- Right-hand jaw of a small gripper, turned by a servo, which also drives the left-hand jaw through gear teeth.
- Datum: its own upright pivot axis.
- Below it: a servo horn, 19 mm across and 2 mm thick, with a centre screw and a hole 7 mm from the axis, for 1.9 mm screws.
- Beside it, 16 mm to the left: the other jaw's pivot. That jaw has module 2 teeth on an eight-tooth circle, 25 degree pressure angle, 3 mm thick, 0.3 mm higher. Its arm is the mirror image of this one, and one of its teeth points straight back from the first stretch of that arm, so here a gap must. The pair needs 0.3 mm backlash.
- Travel 42 degrees, from tips touching to an opening of at least 60 mm.
- It grips light objects of 30 g at least 40 mm ahead of the pivot.
- Servo torque 0.15 N m at stall.
- Classroom use, 200 a year, with spares made by the schools.

Arm and gear sector are one flat PLA piece, 3 mm thick, printed solid. Gripping and tooth forces then act along the layers, and no joint lies between gear and arm.

The teeth follow the given pitch on a full involute. If the other jaw is blocked at stall, a tooth takes 150 / 8 = 19 N. The root is 2.9 mm thick, which gives about 14 MPa, and it is fully rounded to spare the corner.

The arm swings outward before it returns to the tip, so a wide object finds room between the jaws. It is 14 mm deep near the pivot and narrows to a round tip of 3.5 mm radius, 56 mm from the axis. The round tip touches an object the same way at any opening.

The outer screw drives the jaw as a pin, with 150 / 7 = 21 N at stall. The centre screw holds the jaw down and keeps it on the axis. If the other jaw is blocked, pin and tooth push the same way, and the centre screw takes about 21 + 19 = 40 N sideways. On 1.9 x 3 mm of hole wall that is 7 MPa, which PLA bears.

The part in FreeCAD (millimetres):

```python
"""Driven jaw. The centre screw holds it on the servo's output; the outer screw drives it, as a pin through the 2 mm horn."""

import FreeCAD as App
import Part
from FreeCAD import Vector
from math import acos, atan2, cos, degrees, hypot, pi, radians, sin, tan

SMALL_CLEAR = 2.2
MODULE, TEETH, PRESSURE_ANGLE, BACKLASH = 2, 8, 25, 0.3
TOOTH_TIP_R, TOOTH_ROOT_R = 9.9, 5.7
JAW_T = 3
JAW_BACK, JAW_FRONT = 8.5, -5.7
JAW_NOTCH, JAW_HEEL = Vector(-2.2, 6.5, 0), Vector(0, JAW_BACK, 0)
JAW_KNEE, JAW_ELBOW = Vector(26, JAW_BACK, 0), Vector(52.5, -33.5, 0)
JAW_INNER_KNEE, JAW_INNER_ELBOW = Vector(22, JAW_FRONT, 0), Vector(34, -29, 0)
JAW_TIP, JAW_TIP_R = Vector(18, -53, 0), 3.5
JAW_SCREW_R = 7
SIDES = (1, -1)


def polar(r, angle):
    return Vector(r * cos(radians(angle)), r * sin(radians(angle)), 0)


def jaw_body(tooth_angles):
    """A jaw about its pivot, arm along +x, with involute teeth at the given angles, one pitch apart and rising."""
    pitch_r = MODULE * TEETH / 2
    base_r = pitch_r * cos(radians(PRESSURE_ANGLE))
    involute = lambda r: degrees(tan(acos(base_r / r)) - acos(base_r / r))
    half = lambda r: degrees((pi * MODULE / 2 - BACKLASH / 2) / (2 * pitch_r)) + involute(pitch_r) - involute(r)
    radii = [base_r + (TOOTH_TIP_R - base_r) * k / 4 for k in range(5)]
    gap = radians(180 / TEETH - half(base_r))
    neck_r = TOOTH_ROOT_R * cos(gap) / (1 - sin(gap))  # where the fully rounded root meets the flank

    def on_tip(start, side):
        """Where the line from start meets the round tip."""
        d = start - JAW_TIP
        return JAW_TIP + polar(JAW_TIP_R, degrees(atan2(d.y, d.x) + side * acos(JAW_TIP_R / hypot(d.x, d.y))))

    outer, inner = on_tip(JAW_ELBOW, -1), on_tip(JAW_INNER_ELBOW, 1)
    sides = Part.makePolygon([inner, JAW_INNER_ELBOW, JAW_INNER_KNEE, Vector(0, JAW_FRONT + 0.2, 0),
                              JAW_NOTCH, JAW_HEEL, JAW_KNEE, JAW_ELBOW, outer])
    tip = Part.Arc(outer, JAW_TIP + polar(JAW_TIP_R, 225), inner).toShape()
    arm = Part.Face(Part.Wire(sides.Edges + [tip])).extrude(Vector(0, 0, JAW_T))
    for corner, radius in ((JAW_KNEE, 4), (JAW_ELBOW, 5), (JAW_HEEL, 1.5), (JAW_INNER_KNEE, 0.6), (JAW_INNER_ELBOW, 0.6)):
        middle = corner + Vector(0, 0, JAW_T / 2)
        edge = min(arm.Edges, key=lambda e: e.CenterOfMass.distanceToPoint(middle))
        arm = arm.makeFillet(radius, [edge])

    # The toothed sector starts and ends inside the arm
    edges = []
    end = Vector(0, 0, 0)
    for angle in tooth_angles:
        left, right = [[polar(r, angle + s * half(r)) for r in radii] for s in SIDES]
        rising, falling = Part.BSplineCurve(), Part.BSplineCurve()
        rising.interpolate(right)
        falling.interpolate(left)
        neck = polar(neck_r, angle + half(base_r))
        next_neck = polar(neck_r, angle + 360 / TEETH - half(base_r))
        edges += [
            Part.LineSegment(end, right[0]).toShape(),
            rising.toShape(),
            Part.Arc(right[-1], polar(TOOTH_TIP_R + 0.15, angle), left[-1]).toShape(),
            falling.toShape(),
            Part.LineSegment(left[0], neck).toShape(),
            Part.Arc(neck, polar(TOOTH_ROOT_R, angle + 180 / TEETH), next_neck).toShape(),
        ]
        end = next_neck
    edges.append(Part.LineSegment(end, Vector(0, 0, 0)).toShape())
    teeth = Part.Face(Part.Wire(edges)).extrude(Vector(0, 0, JAW_T))
    return arm.fuse(teeth).removeSplitter()


jaw = jaw_body([180 + 360 / TEETH * k for k in (-1.5, -0.5, 0.5, 1.5, 2.5)])
jaw = jaw.mirror(Vector(0, 0, 0), Vector(1, 0, 0))
for x in (0, -JAW_SCREW_R):
    jaw = jaw.cut(Part.makeCylinder(SMALL_CLEAR / 2, JAW_T + 2, Vector(x, 0, -1)))

result = jaw
Part.show(result)
```
